- Job: closes one end of a wheelchair's battery case. The depot takes it off to change the pack.
- Case end: 140 x 48 mm outside with 3 mm corners, walls 2 to 2.5 mm (1.7 mm at the grooves in the short sides), and four M3 threads on 130 x 38 mm.
- A 1 mm rubber sheet of the same outline lies between, and is meant to end up 0.8 mm thick.
- Behind it, a foam block of 60 x 20 mm bears the 1.45 kg pack. Allow five times the pack's weight at a kerb.
- Rain, splashes, disinfectant.
- Two per chair, 300 a year.

A flat plate does this job. It follows the case's outline, 0.5 mm inside it along the two long edges, so no edge catches, and has four 3.4 mm holes over the case's threads. Laser cutting gives outline and holes in one step, with no tool to pay for and no bends.

The thickness is 6.35 mm. At a kerb the pack pushes with 1.45 × 9.81 × 5 = 71 N. It comes through 60 mm of foam, between screws 130 mm apart, and bends the plate with at most 71 × (130/4 - 60/8) = 1.8 N m. That is about 6 MPa, far below the yield of 6061.

Sealing is the weaker point. With screws only at the corners, the plate bows between them and presses the rubber less at the middle of the long edges. At a kerb the 71 N alone would bow a 2.28 mm plate there by up to 0.9 mm (69 GPa, 47 × 2.28³/12 = 46 mm⁴), but the rubber is squeezed by only 0.2 mm, so such a lid could let water in to the battery. At 6.35 mm (47 × 6.35³/12 = 1003 mm⁴) this bow is 0.04 mm. A spray test has to show whether that holds.

A lid of this thickness reaches over the tray bracket below, so its lower edge is cut back by 0.5 mm to clear it. The upper edge is cut back as well, so that the same lid fits both ends, either way up. The rubber there is still pressed on 1.5 mm of the 2 mm walls. The screws are M3 x 12, which reach 12 - 6.35 - 0.8 = 4.85 mm into the case. The lid is anodised against disinfectant.

CAD program (build123d, mm):

```python
"""Battery lid."""

import math
from build123d import *

BATTERY_W = 140
BATTERY_H = 48
BATTERY_LID_T = 6.35  # stiff enough to keep the rubber pressed between the screws
BATTERY_LID_TRIM = 0.5  # off both long edges: the lower one clears the tray bracket, whichever way up the lid is
BATTERY_PORTS = (130, 38)
PITCH = {3: 0.5, 4: 0.7, 5: 0.8, 6: 1, 8: 1.25}
CLEAR = {3: 3.4, 4: 4.5, 5: 5.5, 6: 6.6, 8: 9}
PZ = (0, 0, 1)


def polar(r, angle, start=(0, 0)):
    return (start[0] + r * math.cos(math.radians(angle)), start[1] + r * math.sin(math.radians(angle)))


def heading(a, b):
    return math.degrees(math.atan2(b[1] - a[1], b[0] - a[0]))


def closed(arcs):
    """A face from (start, middle, end) arcs, joined by straight lines."""
    edges = []
    for (a, m, b), after in zip(arcs, arcs[1:] + arcs[:1]):
        if math.dist(a, b) > 1e-6:
            edges.append(Edge.make_three_point_arc(a, m, b))
        if math.dist(b, after[0]) > 1e-6:
            edges.append(Edge.make_line(b, after[0]))
    face = Face(Wire(edges))
    return face if face.normal_at().Z > 0 else -face


def rounded(corners):
    """A polygon of (x, y) or (x, y, corner radius)."""
    arcs = []
    for before, here, after in zip(corners[-1:] + corners[:-1], corners, corners[1:] + corners[:1]):
        r, come = (here[2] if len(here) > 2 else 0), heading(before, here)
        turn = (heading(here, after) - come + 180) % 360 - 180
        side = math.copysign(90, turn)
        start = polar(-r * math.tan(math.radians(abs(turn) / 2)), come, here)
        centre = polar(r, come + side, start)
        arcs.append((start, polar(r, come - side + turn / 2, centre), polar(r, come - side + turn, centre)))
    return closed(arcs)


def window(x0, x1, y0, y1, r):
    return rounded([(x0, y0, r), (x1, y0, r), (x1, y1, r), (x0, y1, r)])


def pierced(outline, *openings):
    with BuildSketch() as sketch:
        add(outline)
        add(list(openings), mode=Mode.SUBTRACT)
    return sketch.sketch


def disc(d, at=(0, 0)):
    return Face(Wire.make_circle(d / 2, Plane((*at, 0))))


def raise_up(outline, z0, z1, mode=Mode.ADD):
    """Extrudes an outline from z0 to z1 in the part being built."""
    extrude(Pos(0, 0, z0) * outline, amount=z1 - z0, dir=PZ, mode=mode)


def drill(holes):
    """Cuts a table of holes in the part being built; threads are drawn at their major diameter."""
    tools = []
    for h in holes:
        r = h.d / 2
        mouth = [(h.sink / 2, 0), (r, h.sink / 2 - r)] if h.sink else [(r, 0)]
        end = [(0, h.depth)]
        if h.blind and h.fit == "tap":
            core, deep = r - PITCH[h.d] / 2, h.depth + 2 * PITCH[h.d]
            end = [(core, h.depth), (core, deep), (0, deep + 0.6 * core)]
        elif h.blind and h.fit in ("drill", "ream"):
            end = [(0, h.depth + 0.6 * r)]
        section = Plane.XZ * rounded([(0, 0), *mouth, (r, h.depth), *end])
        tools.append(Plane(h.at, z_dir=h.way) * Solid.revolve(section, 360, Axis.Z))
    add(tools, mode=Mode.SUBTRACT)


def grid(pitch, centre=(0, 0)):
    return [(centre[0] + a * pitch[0] / 2, centre[1] + b * pitch[1] / 2) for a in (-1, 1) for b in (-1, 1)]


def battery_lid_outline():
    h = BATTERY_H / 2 - BATTERY_LID_TRIM
    return pierced(window(-BATTERY_W / 2, BATTERY_W / 2, -h, h, 3), *[disc(CLEAR[3], spot) for spot in grid(BATTERY_PORTS)])


outline = battery_lid_outline()
thickness = BATTERY_LID_T
holes = ()

with BuildPart() as piece:
    raise_up(outline, 0, thickness)
    if holes:
        drill(holes)

result = piece.part
```
